A pair of springs closes the mower's rear door; this is the right-hand one. Measure from the hinge rod's axis and the mower's middle plane. The coil turns on a sleeve of 18 mm outside diameter, and must stay within 13 mm of the axis, where a fixed stop begins.

One end holds the door: a hole in its side wall, 35 mm up the door and 11.5 mm below the axis. The wall is 2.5 mm thick and its outer face is 155 mm from the middle plane. The other end holds the deck, in a 6 mm hole 106 mm from the middle plane. That hole is 26 mm down the sloping tail, which lies 20 mm under the axis.

The door opens 79° to rest on the bag and 123° to its stop. Give at least 0.75 N m when it is shut, against the blade's wind, and no more than 2 N m fully open. Outdoors, 100,000 a year.

The torque has to change little over 123° of travel, so the spring needs many turns and a large wind-up. I use 2.5 mm spring steel wire, 13.9 turns at 11.5 mm mean radius, which gives about 0.38 N m per radian. Wound up by 131° with the door shut it gives 0.88 N m, and by 254° at the stop 1.7 N m. The wire then sees 32 × 1.7 N m / (π × 2.5³ mm³) = 1,110 MPa, which suits hard-drawn spring wire.

The program draws the spring in place, with the door on the bag and the coil wound up by 131° + 79° = 210°. Coiled to that shape, it would have no torque there and could not shut the door. It must be coiled with 210° less between its legs: 13 turns and 106°, at 11.5 × 4,996 / 4,786 = 12.0 mm mean radius, from the same length of wire.

With the door on the bag the bore is 20.5 mm, so the coil still turns freely on the 18 mm sleeve as it tightens. The outside radius is 12.75 mm there and 12.9 mm with the door shut, inside the 13 mm allowed. A pitch of 2.9 mm leaves gaps between the turns.

One leg ends in an 11 mm tip, bent outward through the door's wall. The other runs straight into the deck's hole. This spring is wound left-hand, so that opening the door closes the coil. It is coated with zinc flake.

The part in FreeCAD (millimetres):

```python
"""Right door spring, drawn in place with the door on the bag, wound up by 210 degrees.

The origin lies on the hinge rod's axis, 146.5 mm from the middle plane; +z points away from that plane, and -y up the door.
"""

from math import cos, radians, sin, sqrt

import FreeCAD as App
import Part
from FreeCAD import Vector

SIDES = (-1, 1)  # the way out of the coil at its first and second end


def polar(r, angle):
    return r * cos(radians(angle)), r * sin(radians(angle))


DOOR_SPRING = dict(wire=2.5, radius=11.5, wrap=13 * 360 + 316, pitch=2.9, legs=(35, 42), tips=(11, 0))


def torsion_spring(wire, radius, wrap, pitch, legs, tips):
    """Right-hand coils with a leg at each end; the first comes in along +y. Tips are bent away from the coils."""
    height = pitch * wrap / 360
    bend = 2 * wire
    coil = Part.makeHelix(pitch, height, radius).Edges[0]
    edges = [coil]
    for end, leg, tip, way in zip((0, 1), legs, tips, SIDES):
        start = Vector(*polar(radius, end * wrap), end * height)
        out = Vector(*polar(way, 90 + end * wrap), 0)
        root, knee = start + out * wire, start + out * leg
        spline = Part.BSplineCurve()
        spline.interpolate(
            Points=[start, root],
            InitialTangent=coil.tangentAt(coil.ParameterRange[end]) * way,
            FinalTangent=out,
        )
        edges.append(spline.toShape())
        if tip:
            up = Vector(0, 0, way)
            bend_start, bend_end = knee - out * bend, knee + up * bend
            bend_middle = knee + (up - out) * (bend * (1 - sqrt(0.5)))
            edges.append(Part.LineSegment(root, bend_start).toShape())
            edges.append(Part.Arc(bend_start, bend_middle, bend_end).toShape())
            edges.append(Part.LineSegment(bend_end, knee + up * tip).toShape())
        else:
            edges.append(Part.LineSegment(root, knee).toShape())
    path = Part.Wire(Part.sortEdges(edges)[0])

    first = path.OrderedEdges[0]
    profile = Part.Circle(path.OrderedVertexes[0].Point, first.tangentAt(first.FirstParameter), wire / 2)
    return path.makePipeShell([Part.Wire(profile.toShape())], True, False)


left_hand = True

spring = torsion_spring(**DOOR_SPRING)

result = spring.mirror(Vector(0, 0, 0), Vector(0, 0, 1)) if left_hand else spring
Part.show(result)
```
